- Seals a spray tank's outlet between a threaded neck and its screw cap.
- Neck: flat end face, 16 mm bore, chamfered at 29 mm outside.
- Cap: flat floor with a G1/8 port in its middle, then a 32.6 mm relief 4 mm deep, then an M32 x 2 thread that the seal has to pass on its way in.
- Pump suction acts inside; one small air leak stops the spray.
- The cap is tightened by hand and opened daily, so the seal must spring back and be easy to replace.
- Spray liquids and wash water, 0 to 40 °C.
- 200 a year, plus spares.

The faces are flat and the cap is closed by hand, so a soft flat ring suits better than a hard one. Silicone springs back after daily opening; its resistance to each spray liquid has to be confirmed.

The ring is 29.5 mm outside. An M32 x 2 thread leaves 29.8 mm between its crests, so the ring passes without being screwed in, and, when centred, still covers the neck's face out to its chamfer. In the relief it can lie 1.55 mm to one side; it then still bears on at least 4.9 mm of the face's 6.5 mm width. The 16 mm bore matches the neck and stays clear of the cap's port, where the flow narrows anyway.

At 4 mm thick it fills the cap's relief. A squeeze of 0.7 mm is 17 % of that, and takes about a third of a turn after first contact. A thinner ring would leave less turn between leaking and crushing.

It is laser-cut from sheet, so spares need no tool.

The model, in CadQuery:

```python
"""Outlet gasket."""

import cadquery as cq

OUTLET_D = 32
OUTLET_HOLE = 16
GASKET_T = 4

outside = OUTLET_D - 2.5
inside = OUTLET_HOLE
thick = GASKET_T

result = cq.Workplane("XY").circle(outside / 2).circle(inside / 2).extrude(thick)
```
